Students lift the battery of an indoor robot in and out by hand, and this box holds its cells: a sleeved pack 57 × 57 × 70 mm with edges of radius 9.5 mm. It sits on a 2 mm floor plate with two 6.5 mm holes 56 mm apart lengthwise; midway between them, the datum, a strap 25 mm wide and 1.5 mm thick goes round it and down through slots whose inner edges are 68 mm apart. At +36 mm a lid closes it, 71 mm square with 10 mm corners, with M3 screws on a 58 mm square that reach 5 mm in and four tongues, 36 mm wide and 4 mm long, 64.5 mm across their outer faces. Foam pads on the lid press on the pack's end at +23 mm. The plate above leaves 84 mm of height. Complete, the battery weighs 0.6 kg; 10 are made a year.

A deep box with inner pockets would need a costly mould for ten a year, so I print it in PA12 powder, which needs no supports inside.

The outside follows the lid, 71 mm square. The pack rests in four corner blocks with 0.5 mm of play all round. These blocks also give room for the lid's threaded inserts, in holes 4 mm wide and 7 mm deep. Between the blocks, pockets 38 mm wide leave 3 mm walls and take the lid's tongues.

A groove 26 mm wide and 1.5 mm deep runs over the top and sides. The strap lies flush in it, in line with the slots, and cannot creep along the box. The wall under it is 1.5 mm.

Two 6 mm pegs, 1.8 mm long, stand in the floor's holes and stop the box sliding. They end short of the plate's underside, and a small lift frees them. The closed end is rounded for the hand.

The part in CadQuery (millimetres):

```python
"""Battery case. The pack lies in four corner blocks, which also take the lid's inserts.

The origin lies on the box's axis, 35.5 mm above the datum on the floor plate; z points to the lid, and y points down.
"""

import cadquery as cq

SHEET = 2
INSERT_D = 4
INSERT_HOLE_L = 7.5
BATTERY_W, BATTERY_R = 71, 10
BATTERY_L = 100
BATTERY_WALL = 3
LID_JOINT = 36
PACK_W = 57
PACK_R = 9.5
PACK_PLAY = 0.5
PACK_FRONT = BATTERY_WALL - BATTERY_L / 2
POCKET_W = PACK_W - 2 * PACK_R
LID_SCREWS = [(s * 29, e * 29) for s in (-1, 1) for e in (-1, 1)]
PEG_D = 6
PEG_L = 1.8
PEG_PITCH = 56
STRAP_W = 25
STRAP_T = 1.5
GROOVE_W = STRAP_W + 1


def rounded_block(width, height, radius, z, length):
    """A block from z upwards, with its upright edges rounded."""
    return (
        cq.Workplane("XY", origin=(0, 0, z))
        .box(width, height, length, centered=(True, True, False))
        .edges("|Z")
        .fillet(radius)
    )


def strap_inside():
    """Over the battery, down through the floor's slots and back under the floor."""
    width = BATTERY_W - 2 * STRAP_T
    below = cq.Workplane("XY").box(width, BATTERY_W / 2 + SHEET, GROOVE_W, centered=(True, False, True))
    return rounded_block(width, width, BATTERY_R - STRAP_T, -GROOVE_W / 2, GROOVE_W).union(below)


case = (
    rounded_block(BATTERY_W, BATTERY_W, BATTERY_R, -BATTERY_L / 2, LID_JOINT + BATTERY_L / 2)
    .faces("<Z")
    .edges()
    .fillet(BATTERY_R - 0.01)
)

# the strap's groove
groove = cq.Workplane("XY").box(BATTERY_W + 2, BATTERY_W + 2, GROOVE_W).cut(strap_inside())
case = case.cut(groove)

pegs = (
    cq.Workplane("XZ", origin=(0, BATTERY_W / 2, 0))
    .rarray(1, PEG_PITCH, 1, 2)
    .circle(PEG_D / 2)
    .extrude(-PEG_L)
    .faces(">Y")
    .edges()
    .chamfer(0.5)
)
case = case.union(pegs)

pack_w = PACK_W + 2 * PACK_PLAY
case = case.cut(rounded_block(pack_w, pack_w, PACK_R + PACK_PLAY, PACK_FRONT, BATTERY_L))

pocket = rounded_block(BATTERY_W - 2 * BATTERY_WALL, POCKET_W, 1, BATTERY_R - BATTERY_L / 2, BATTERY_L)
case = case.cut(pocket.union(pocket.rotate((0, 0, 0), (0, 0, 1), 90)))

insert_holes = (
    cq.Workplane("XY", origin=(0, 0, LID_JOINT))
    .pushPoints(LID_SCREWS)
    .circle(INSERT_D / 2)
    .extrude(-(INSERT_HOLE_L - 0.5))
)
result = case.cut(insert_holes)
```
